- Holds the fixed end of an upright ball screw inside its module.
- Datum: screw axis, at the module's top end; y toward the module's back.
- Bearings: an angular contact pair, each 10 x 26 x 8 mm, put in from above, with a shim of about 0.5 mm below.
- Module: seat at y 28, inner walls 78 mm apart. A rib 24 mm wide stands 1.5 mm above the seat, in line with the screw. M5 screws come through the back at z ±28 across, 12 mm below the top.
- A cover lies at y -17.
- A top plate closes the bearings; M4 screws at y -8 and 12, ±20 across.
- Two rubber buffers with M4 studs hang below at y -9.5, ±29 across.
- Thrust: 707 N rated, 2,121 N peak.
- Block length comes off the stroke. 40 a year.

Alignment with the screw matters most, and the module's rib provides it. A notch 24.05 mm wide sits over the 24 mm rib with 0.05 mm of play. It is 6.5 mm deep, so the block rests on the seats and not on the rib.

The bearing bore is 26 H7 and 16.5 mm deep: two bearings and the shim. Below it a 21 mm hole leaves a 2.5 mm shoulder, 7.5 mm thick. At peak thrust this sees 2,121 / (π x 26 x 7.5) = 3.5 MPa in shear. That makes the block 24 mm long and no longer.

It is 76 mm wide, 1 mm clear of each wall, and ends 2 mm short of the cover. This leaves only 2 mm of wall in front of the bearings, but thrust does not load it. 6061-T6 is milled and bored from the bearing side, faced and tapped.

The part in CadQuery (millimetres):

```python
"""Z bearing block, drawn on its side: x points up along the screw, from the module's top end, and z across."""

import cadquery as cq

RIGHT = (1, 0, 0)
LEFT = (-1, 0, 0)
BACK = (0, 1, 0)

PITCH = {4: 0.7, 5: 0.8}
LEAD_IN = 0.5
SHIM_T = 0.5
LOCATING_PLAY = 0.05  # of a groove or notch that locates a piece

back, web, half, wall = 36, 8, 44, 5
face = -15
rail_w, rail_z = 12, 18
bearing = (10, 26, 8)
block, block_m, block_z = 24, 5, 28
buffer_y, buffer_z = -9.5, 29

floor_y = back - web  # the rails' seat
rib = rail_z - rail_w / 2  # half the rib between the seats, which lines up rails, bearing blocks and motor block
inside = half - wall - 1

block_holes = [(-block / 2, floor_y, z) for z in (-block_z, block_z)]
buffers = [(-block, buffer_y, z) for z in (-buffer_z, buffer_z)]
top_holes = [(0, y, z) for y in (-8, 12) for z in (-20, 20)]
m = 4


def tapped(body, points, way, m, depth):
    """Blind tapped holes, sunk into a face that looks along the way."""
    core, run_out = m - PITCH[m], depth + 3 * PITCH[m]
    tool = (
        cq.Workplane("XZ")
        .polyline([
            (0, 0),
            (m / 2, 0),
            (m / 2, -depth),
            (core / 2, -depth),
            (core / 2, -run_out),
            (0, -run_out - 0.3 * core),
        ])
        .close()
        .revolve(360, (0, 0, 0), (0, 1, 0))
        .val()
    )
    for p in points:
        body = body.cut(cq.Workplane(obj=tool.moved(cq.Location(cq.Plane(origin=p, normal=way)))))
    return body


# The notch by which a bearing block sits on its body's rib
notch = (
    cq.Workplane("YZ")
    .center(floor_y, 0)
    .rect(13, 2 * rib + LOCATING_PLAY)
    .extrude(-block)
    .edges("|X")
    .fillet(4.5)
)

# Bored to H7, with a lead-in; a shim, chosen at assembly, takes up the end play
seat_r, seat_depth = bearing[1] / 2, 2 * bearing[2] + SHIM_T
seat = (
    cq.Workplane("XY")
    .polyline([
        (0, 0),
        (0, seat_r + LEAD_IN),
        (-LEAD_IN, seat_r),
        (-seat_depth, seat_r),
        (-seat_depth, 0),
    ])
    .close()
    .revolve(360, (0, 0, 0), (1, 0, 0))
)
bore = cq.Workplane("YZ").circle((bearing[1] - 5) / 2).extrude(-block)

part = (
    cq.Workplane("XY")
    .box(block, floor_y - face, 2 * inside)
    .translate((-block / 2, (face + floor_y) / 2, 0))
    .cut(notch)
    .cut(seat)
    .cut(bore)
)
part = tapped(part, top_holes, RIGHT, m, 10)
part = tapped(part, block_holes, BACK, block_m, 16)
part = tapped(part, buffers, LEFT, 4, 9)

result = part
```
